An idle guide wheel keeps the lower end of a cleaning robot in line by rolling along the edge of a row of solar modules. This is its tread.

- Hub: 80 diameter, 28 wide, with two grooves round it, 3 wide and 1 deep, centred 9 mm either side of the middle.
- The wheel's upright axis lies 66 mm outside the module edge. In places a steel angle covers that edge, 2 mm thick, with screw heads standing 3.3 proud.
- Keep at least 8 mm free over those heads while the robot hangs on its upper guides.
- The edge is 35 mm deep, with its middle 1.5 mm from the wheel's. A neighbouring module may stand 10 mm higher or lower.
- It normally rolls lightly. If the robot jams, it may be pressed with about 2.2 kN at rest.
- Sun, dust and rain; 400 a year.

The gap sets the diameter. From the axis to the steel angle is 64 mm; a radius of 52.5 leaves 11.5, or 8.2 over the screw heads. So the tread is 105 across, with 12.5 mm of rubber on the hub.

The shoulders are rounded by 8, which leaves a flat 12 mm wide. Half the edge is 17.5 deep; less 6 for half the flat and 1.5 for the offset, 10 mm remains. The flat therefore just stays on a module that stands 10 higher or lower, and the round shoulders keep a sharp frame corner from cutting the rubber's rim.

EPDM stands sun and rain. It is cured on the hub in a press and fills both grooves, which keep it from creeping sideways. The wheel idles, so nothing more is needed against torque. How the rubber recovers from 2.2 kN must be tested.

The part in FreeCAD (millimetres):

```python
"""Lower guide tyre."""

import FreeCAD as App
import Part
from FreeCAD import Vector

RIM_GROOVE_W, RIM_GROOVE_DEEP, RIM_GROOVE_IN = 3, 1, 5  # the rubber flows into grooves of each rim
GUIDE_W = 28
LOW_GUIDE_D = 105
LOW_HUB_D = 80
LOW_TYRE_R = 8


def ring(outside, bore, length, z):
    base = Vector(0, 0, z)
    return Part.makeCylinder(outside / 2, length, base).cut(Part.makeCylinder(bore / 2, length, base))


def rim_keys(d, width):
    """The grooves of a guide's rim, which its tyre fills. Each rim is blasted and given a bonding primer before the rubber is cured on it."""
    return [
        ring(d + 1, d - 2 * RIM_GROOVE_DEEP, RIM_GROOVE_W, side * (width / 2 - RIM_GROOVE_IN) - RIM_GROOVE_W / 2)
        for side in (-1, 1)
    ]


def tyre(outside, inside, width, keys, shoulder):
    base = Vector(0, 0, -width / 2)
    band = Part.makeCylinder(outside / 2, width, base)
    band = band.makeFillet(shoulder, [e for e in band.Edges if isinstance(e.Curve, Part.Circle)])
    band = band.cut(Part.makeCylinder(inside / 2, width, base))
    return band.multiFuse(keys).removeSplitter()


def make_lower_guide_tyre():
    return tyre(LOW_GUIDE_D, LOW_HUB_D, GUIDE_W, rim_keys(LOW_HUB_D, GUIDE_W), LOW_TYRE_R)


result = make_lower_guide_tyre()
Part.show(result)
```
